The trailing squeegee of a washing robot may swing 30° to each side, then has to meet a rubber buffer on the chassis. Two equal arms on the swinging hub, one per side, do this.

Datum: the swing axis; x sideways, y to the rear, both turning with the hub.

- Hub: stainless block, side face at x 25, from y −15 to 15; weldable.
- Buffer: upright, 24 mm in diameter, 14 mm high. At 30° its centre stands at x 97.8, y 38.5.
- A bracket fills the space behind the hub, out to x 32.5.
- Torque to stop when the squeegee snags: 129 N m at the drives' rated push, 215 N m at their short peak.
- Wet, with detergent. 600 arms a year.

A flat plate turned edge-on to the buffer is stiff in the plane of the load and needs only a laser cut. I use 6.35 mm 304, which welds to the hub; turned over, the same piece serves the other side. It steps round the bracket with 0.5 mm to spare.

The straight contact edge runs from (50, −15) to (94, 55) and meets the buffer 12 mm before its tip. The force acts there with a lever of 85 mm: 1.5 kN rated, 2.5 kN at peak. The weakest section is the foot at the hub, 29.5 mm wide, where the lever is 71 mm. It sees about 118 MPa at the rated push, under the 210 MPa yield.

The peak sets the thickness. In 4.76 mm plate the foot would reach 262 MPa: its edge would yield, and the arm might take a slight set. At 6.35 mm it bends at 197 MPa, and the thrust into the hub adds 12. That makes 209 MPa, only just under the yield, but the full section holds about 1.6 times the peak before the arm folds. So the drives need no torque limit in reverse for the arm's sake.

The model, in build123d:

```python
"""Stop arm."""

from build123d import *

PLATE = 3.04
THICK = 6.35  # keeps the foot under its yield at the drives' peak
LINK_HALF = 28
FORK_HALF = LINK_HALF + 1.4 + PLATE
SWING_HUB = (50, 30)
STOP_ARM_EDGE = ((50, -15), (94, 55))


def outline(plane, points, radius=0):
    """A sketch of one polygon, its corners rounded."""
    turn = sum(a[0] * b[1] - a[1] * b[0] for a, b in zip(points, points[1:] + points[:1]))
    with BuildSketch(plane) as sketch:
        Polygon(*(points if turn > 0 else points[::-1]), align=None)
        if radius:
            fillet(sketch.vertices(), radius)
    return sketch.sketch


(root, tip), side, back, cheek = STOP_ARM_EDGE, SWING_HUB[0] / 2, SWING_HUB[1] / 2 - 0.5, FORK_HALF + 0.5
with BuildPart() as arm:
    extrude(outline(Plane.XY, [(side, root[1]), root, tip, (tip[0] - 14, tip[1] + 11), (cheek, 44), (cheek, back), (side, back)]), THICK / 2, both=True)

result = arm.part
```
